This is the lower half of a toy robot's right foot, which rolls on two ratchet wheels. Heights are over the floor; other sizes are from the point under the ankle.

- Upper half: meets it at 7.5 mm height. Outline there: 57.5 ahead, 32 behind, 17.6 inward, 29 outward. A trim reaches 32.1 outward, from 26 ahead to 18.5 behind.
- Two 2.6 x 8 screws from below, at 44 ahead and 1 outward, and 8 behind and 15.5 outward. Spigots of 4.7 mm reach down 1 mm there.
- Wheels: 14 mm across, 9.8 wide, on 2 x 14 mm axles, 28 ahead and 17 behind. Each axle slides 1.1 mm forward from there and must not escape. The upper half bears on the axles from above.
- Two 3 x 22 mm ankle pins: at 25 height, and 14 ahead at 29.4. Each carries an eye up to 15 wide and 6.2 across. The upper half closes over them.
- The toy, 5.3 N, must not rock back over its rear wheels.
- 100,000 a year.

Wheels and pins all drop in from above before the upper half closes, so every seat can be open at the top and the tool needs no slides. ABS with 1.6 mm walls is enough for 5.3 N: the ankle pins press on this part, and its two screws pass the load to the upper half, which stands on the axles. Left solid, the trim on the outer side would be a bar about 5 mm thick and 44 long, which would sink and cool slowly. So it has a pocket from above, about 2 mm wide and 3.5 deep, along the foot's side wall; that leaves about 1.6 mm on either side and 1.8 below, and the trim above covers it.

The underside lies 1.5 mm over the floor. Each wheel has a window of 10 x 14.3 mm, which allows for its float. Slots 3.1 mm long give the 2 mm axles their 1.1 of travel, and closed outer ends keep them in.

Cheeks 2.4 mm thick rise to the middle of each ankle pin and carry half a bore. They are up to 27 mm tall and would bend apart on their own, so a web ties each pair under the eye.

At the heel a skid ends 0.3 mm over the floor. It moves the rear tipping edge from 17 to over 30 mm behind the ankle, yet doesn't drag on a flat floor.

The model, in build123d:

```python
"""Right sole."""

import functools
import math
from collections import namedtuple
from build123d import *

WALL = 1.6
DRAFT = 1.2
PIN_DRAFT = 0.6
PLAY = 0.2
Screw = namedtuple("Screw", "d length head high pilot boss well floor")
SCREW = Screw(2.6, 8, 4.9, 2.16, 2.1, 5.5, 5.4, 2.6)
SOLE_Z = 7.5
ANKLE_Z = 25
LINK_Y, LINK_UP = -14, 4.4  # the second ankle pin lies ahead of the first and higher
WHEEL_D = 14
WHEEL_W = 9.8
WHEEL_Y = (-28, 17)
WHEEL_FLOAT, SKID_GAP = 1.1, 0.3  # each axle's travel; the heel skid's height over the floor
BORE_PLAY = 0.1
SHAFT = 2
ROD = 3
SEAT_T = 2.4
EYE_D = 6.2
EYE_W = 15
PIN_L = 22
AXLE_L = 14
FOOT = [(SOLE_Z - 1, -17.6, -57.5, 15, -33, 29, 32), (13, -17.3, -55, 13.5, -32, 26.3, 31), (18.5, -16.8, -44.5, 10.5, -28, 22.8, 29.3),
        (27.5, -16, -30.5, 8, -20, 16.5, 25),
        (30, -15.7, -27.8, 7.6, -19, 15.2, 23), (34.5, -15, -26.3, 7.2, -18.5, 14, 18.5)]
INSTEP_TOP = 31.6
FOOT_SCREWS = ((1, -44), (15.5, 8))
FLARE = [(SOLE_Z, 32.1, -26, 18.5), (11.5, 31.4, -24.4, 18), (21, 25.2, -19.2, 16.2), (INSTEP_TOP, 17.2, -13.4, 13.6)]


def slope(degrees):
    return math.tan(math.radians(degrees))


CHEEK_X = EYE_W / 2 + 0.25
SIDE = Plane.YZ  # (y, z), heights toward the robot's left
PLAN = Plane.XY
CUT = Mode.SUBTRACT


def box(u0, v0, u1, v1):
    return [(u0, v0), (u1, v0), (u1, v1), (u0, v1)]


def inset(points, by):
    """The polygon with every side moved inward."""
    ps = [complex(*p[:2]) for p in points]
    hand = math.copysign(1, sum((a.conjugate() * b).imag for a, b in zip(ps, ps[1:] + ps[:1])))
    ways = [(b - a) / abs(b - a) * 1j * hand for a, b in zip(ps, ps[1:] + ps[:1])]
    moved = [p + by * (m + n) / (1 + (m.conjugate() * n).real) for p, m, n in zip(ps, ways[-1:] + ways, ways)]
    return [(p.real, p.imag) for p in moved]


def sides(plane, points, height, radius=0.0):
    """The edges of a closed polygon at a height over a plane, its corners rounded."""
    at = lambda p: plane.from_local_coords((p.real, p.imag, height))
    ps = [complex(*p[:2]) for p in points]
    ps = [p for a, p, b in zip(ps[-1:] + ps, ps, ps[1:] + ps[:1]) if abs(((p - a).conjugate() * (b - p)).imag) > 1e-6]
    if not radius:
        return [Edge.make_line(at(a), at(b)) for a, b in zip(ps, ps[1:] + ps[:1])]
    arcs = []
    for a, p, b in zip(ps[-1:] + ps, ps, ps[1:] + ps[:1]):
        m, n = (a - p) / abs(a - p), (b - p) / abs(b - p)
        half = math.acos((m.conjugate() * n).real) / 2
        reach = min(radius / math.tan(half), 0.45 * abs(a - p), 0.45 * abs(b - p))
        arcs.append((p + m * reach, p + (m + n) / abs(m + n) * reach * (1 - math.sin(half)) / math.cos(half), p + n * reach))
    return [e for arc, after in zip(arcs, arcs[1:] + arcs[:1]) for e in (Edge.make_three_point_arc(*map(at, arc)), Edge.make_line(at(arc[2]), at(after[0])))]


def ruled(*sections):
    """A straight loft through lists of edges, whose flat faces stay true planes."""
    def between(a, b):
        flat = a.geom_type == GeomType.LINE and abs(((a @ 1) - (a @ 0)).cross((b @ 0) - (a @ 0)).normalized().dot((b @ 1) - (a @ 0))) < 1e-8
        return Face(Wire.make_polygon([a @ 0, a @ 1, b @ 1, b @ 0])) if flat else Face.make_surface_from_curves(a, b)
    walls = [between(a, b) for low, high in zip(sections, sections[1:]) for a, b in zip(low, high)]
    return Solid(Shell([Face(Wire(sections[0])), *walls, Face(Wire(sections[-1]))]))


def pad(plane, points, start, end, draft=DRAFT, radius=0.0, bevel=0.0):
    """An outline extruded from one height to another; it narrows by its draft, and ends in a bevel."""
    way, rise = math.copysign(1, end - start), abs(end - start) - bevel
    if not draft and not bevel:
        return Solid.extrude(Face(Wire(sides(plane, points, start, radius))), plane.z_dir * (end - start))
    levels = [(start, 0), (start + way * rise, rise * slope(draft))] + [(end, rise * slope(draft) + bevel)] * bool(bevel)
    return ruled(*[sides(plane, inset(points, by), h, radius and max(radius - by, 0.15)) for h, by in levels])


def lathe(plane, at, profile):
    """A turned body about the plane's normal through a point, from (diameter, height) corners; a cone's tip keeps a small flat."""
    axis = Axis(plane.from_local_coords((*at, 0)), plane.z_dir)
    corners = [(0, profile[0][1]), *((d or 1, h) for d, h in profile), (0, profile[-1][1])]
    spots = [(at[0] + d / 2 * math.cos(1), at[1] + d / 2 * math.sin(1), h) for d, h in corners]
    return Solid.revolve(Face(Wire.make_polygon([plane.from_local_coords(p) for p in spots])), 360, axis)


def peg(plane, at, d, start, end, draft=PIN_DRAFT, lead=0.0):
    """A round post or core pin, d across at its start; lead is the chamfer at its end."""
    tip, way = d - 2 * abs(end - start) * slope(draft), math.copysign(1, end - start)
    return lathe(plane, at, [(d, start), *([(tip, end - way * lead), (tip - 2 * lead, end)] if lead else [(tip, end)])])


def control_points(corners, ring):
    """Each corner (u, h, blend), with a point on either side of it where its blend begins; blend 0 only guides the curve."""
    points = []
    for k, (u, h, blend) in enumerate(corners):
        for j in (k - 1, k, k + 1) if blend else (k,):
            if ring or 0 <= j < len(corners):
                step = complex(*corners[j % len(corners)][:2]) - complex(u, h)
                points.append(complex(u, h) + (step * min(blend / abs(step), 0.38) if step else 0))
    return points


@functools.cache
def stations(rows, ring, count):
    """Sections at even steps, on curves that pass through the given rows and never overshoot them."""
    flat = [[s, *(v for p in control_points(corners, ring) for v in (p.real, p.imag))] for s, corners in rows]
    steps = [math.hypot(b[0] - a[0], max(abs(v - u) for u, v in zip(a[1:], b[1:]))) for a, b in zip(flat, flat[1:])]
    rates = [[(v - u) / h for u, v in zip(a, b)] for a, b, h in zip(flat, flat[1:], steps)]
    slopes = [rates[0], *([2 * p * q / (p + q) if p * q > 0 else 0 for p, q in zip(a, b)] for a, b in zip(rates, rates[1:])), rates[-1]]
    out = []
    for i in range(count):
        s, k = i * sum(steps) / (count - 1), 0
        while k < len(steps) - 1 and s > steps[k]:
            s, k = s - steps[k], k + 1
        t, h = s / steps[k], steps[k]
        r = [(1 + 2 * t) * (1 - t) ** 2 * a + t * (1 - t) ** 2 * h * p + t * t * (3 - 2 * t) * b + t * t * (t - 1) * h * q for a, b, p,
             q in zip(flat[k], flat[k + 1], slopes[k], slopes[k + 1])]
        out.append((r[0], [complex(u, v) for u, v in zip(r[1::2], r[2::2])]))
    return out


def grown(sections, by, ring, ends):
    """The sections of a skin that lies so far outside (or inside) the given one; ends: how far each end moves out."""
    out, last, n = [], len(sections) - 1, len(sections[0][1])
    for k, (s, points) in enumerate(sections):
        (s0, before), (s1, after) = sections[max(k - 1, 0)], sections[min(k + 1, last)]
        along = [points[(i + 1) % n if ring else min(i + 1, n - 1)] - points[i - 1 if ring else max(i - 1, 0)] for i in range(n)]
        outward = [-1j * t / abs(t) for t in along]
        flare = [((b - a) * o.conjugate()).real / (s1 - s0) for a, b, o in zip(before, after, outward)]
        shift = -ends[0] if k == 0 else ends[1] if k == last else -by * sum(f / math.hypot(1, f) for f in flare) / n
        out.append((s + shift, [p + o * (by * math.hypot(1, f) + shift * f) for p, o, f in zip(points, outward, flare)]))
    gap = lambda a, b: math.hypot(a[0] - b[0], max(abs(p - q) for p, q in zip(a[1], b[1])))
    step = gap(sections[1], sections[2]) / 2
    return [out[0], *(r for r in out[1:-1] if out[0][0] < r[0] < out[-1][0] and min(gap(r, out[0]), gap(r, out[-1])) > step), out[-1]]


def tower(rows, plane, grow=0.0, side=1, ends=None, count=16):
    """A sculpted body lofted through closed rows (height, corners) that stand over a plane."""
    wires = []
    for s, points in grown(stations(rows, True, count), grow, True, ends or (grow, grow)):
        start = (points[-1] + points[0]) / 2
        spots = [plane.from_local_coords((p.real, p.imag, side * s)) for p in (start, *points, start)]
        knots = [0] * 3 + list(range(len(spots) - 2)) + [len(spots) - 3] * 3
        wires.append(Wire([Edge.make_bspline(spots, knots, 3)]))
    return Solid.make_loft(wires)


def less(body, *tools):
    return Compound(body.cut(*tools).solids())


def beyond(plane, side=1, level=0.0):
    """All that lies on the other side of a parting plane."""
    return pad(plane, box(-150, -150, 150, 400), side * level, -side * 150, 0)


def well_tube(plane, at, screw, side=1, end=45.0):
    return peg(plane, at, screw.well + 2.6, -2 * side, side * end, -PIN_DRAFT)


def well(plane, at, screw, side=1, end=45.0, room=0.1):
    """The recess for the other half's spigot, the screw's clearance hole and the well for its head."""
    seat, clear = screw.boss - 0.8 + room, screw.d + 0.2 + room
    steps = [(seat, -0.5), (seat, 1), (clear, 1), (clear, screw.floor), (screw.well, screw.floor), (screw.well + 2 * end * slope(PIN_DRAFT), end)]
    return lathe(plane, at, [(d, side * h) for d, h in steps])


def foot_rows(table):
    def corners(inner, toe, toe_x, ball, outer, heel):
        cap = [(inner, 1.3), (inner, 0.5), (0.8 * inner + 0.2 * toe_x, 0.06), ((inner + toe_x) / 2, -0.05), (toe_x - 1, 0.04),
               (0.3 * toe_x + 0.7 * outer, 0.45), (outer - 0.8, 1.1)]
        return (*((x, toe + back * (ball - toe), 0) for x, back in cap), (outer, heel - 10, 8), (0.45 * outer, heel, 8), (inner, heel, 10))
    return tuple((z, corners(*size)) for z, *size in table)


def cheeks(y0, y1, start, end, inner=WHEEL_W / 2 + 0.15, thick=1.45):
    """A pair of walls that flank a wheel or an ankle eye."""
    return [pad(PLAN, box(s * inner, y0, s * (inner + thick), y1), start, end, -PIN_DRAFT) for s in (1, -1)]


ANKLES = ((0, ANKLE_Z), (LINK_Y, ANKLE_Z + LINK_UP))
AXLE_TOP = WHEEL_D / 2 + SHAFT / 2 + 0.03


def ankle_seats():
    return [peg(SIDE, at, ROD + BORE_PLAY, -PIN_L / 2 - 0.3, PIN_L / 2 + 0.3, 0) for at in ANKLES]


@functools.cache
def sole(inward=0.0):
    _, *size = FOOT[0]
    row = lambda z, by: (z, *(v - math.copysign(by, v) for v in size))
    return tower(foot_rows([row(1.5 + inward, 2.2 + 0.3 * inward), row(3.8 + 0.7 * inward, 0.3 + inward), row(SOLE_Z + 1 + 0.1 * inward, inward)]), PLAN,
                 count=7)


def wheel_windows(start, end):
    return [pad(PLAN, box(-WHEEL_W / 2 - 0.1, y - WHEEL_FLOAT - 6.6, WHEEL_W / 2 + 0.1, y + 6.6), start, end, 0, 0.5) for y in WHEEL_Y]


@functools.cache
def make_left_sole():
    seam, heel, (_, outer, front, rear) = PLAN.offset(SOLE_Z), FOOT[0][6], FLARE[0]
    with BuildPart() as part:
        add([sole(), pad(PLAN, [(24, front), (outer - 1.6, front), (outer, front + 3), (outer, rear), (24, rear)], SOLE_Z + 0.5, 2.2, 3, 1.5, 1.4)])
        # The heel skid keeps it upright on a 10 degree slope
        add(pad(PLAN, box(-6, heel - 2, 5, heel - 0.45), 5, SKID_GAP, DRAFT, 0.5))
        add(less(sole(WALL), *[well_tube(seam, at, SCREW, -1, 10) for at in FOOT_SCREWS]), mode=CUT)
        add(beyond(PLAN, -1, -SOLE_Z), mode=CUT)
        # A pocket from above keeps the outer trim about as thin as the walls
        add(pad(PLAN, inset([(26.4, front), (outer - 1.6, front), (outer, front + 3), (outer, rear), (27.2, rear)], WALL), SOLE_Z + 0.5, SOLE_Z - 3.5, DRAFT, 0.5),
            mode=CUT)
        add([*[w for y in WHEEL_Y for w in cheeks(y - 5.5, y + 4, AXLE_TOP - 0.05, 2.5)],
             *[w for y, z in ANKLES for w in cheeks(y - 3.4, y + 3.4, z, 2.5, CHEEK_X, SEAT_T)]])
        # A web ties each pair of ankle cheeks
        add([pad(PLAN, box(-CHEEK_X - 0.5, y - 0.5, CHEEK_X + 0.5, y + 0.5), z - EYE_D / 2 - 0.6, 2.5, -PIN_DRAFT) for y, z in ANKLES])
        # The axles float fore and aft in slots, whose ends are shut
        add([pad(PLAN, box(s * 6, y - WHEEL_FLOAT - 2.1, s * (AXLE_L / 2 + 1.3), y + 2.1), SOLE_Z + 0.3, 2.5, -PIN_DRAFT) for y in WHEEL_Y for s in (1, -1)])
        slots = [pad(SIDE, box(y - WHEEL_FLOAT - SHAFT / 2, AXLE_TOP - SHAFT - 0.2, y + SHAFT / 2, 10), -AXLE_L / 2 - PLAY, AXLE_L / 2 + PLAY, 0)
                 for y in WHEEL_Y]
        add([*wheel_windows(0, 4), *slots, *ankle_seats(), *[well(seam, at, SCREW, -1, 10) for at in FOOT_SCREWS]], mode=CUT)
    return part.part


piece = make_left_sole()

with BuildPart() as part:
    add(piece)
    mirror(about=SIDE, mode=Mode.REPLACE)

result = part.part
```
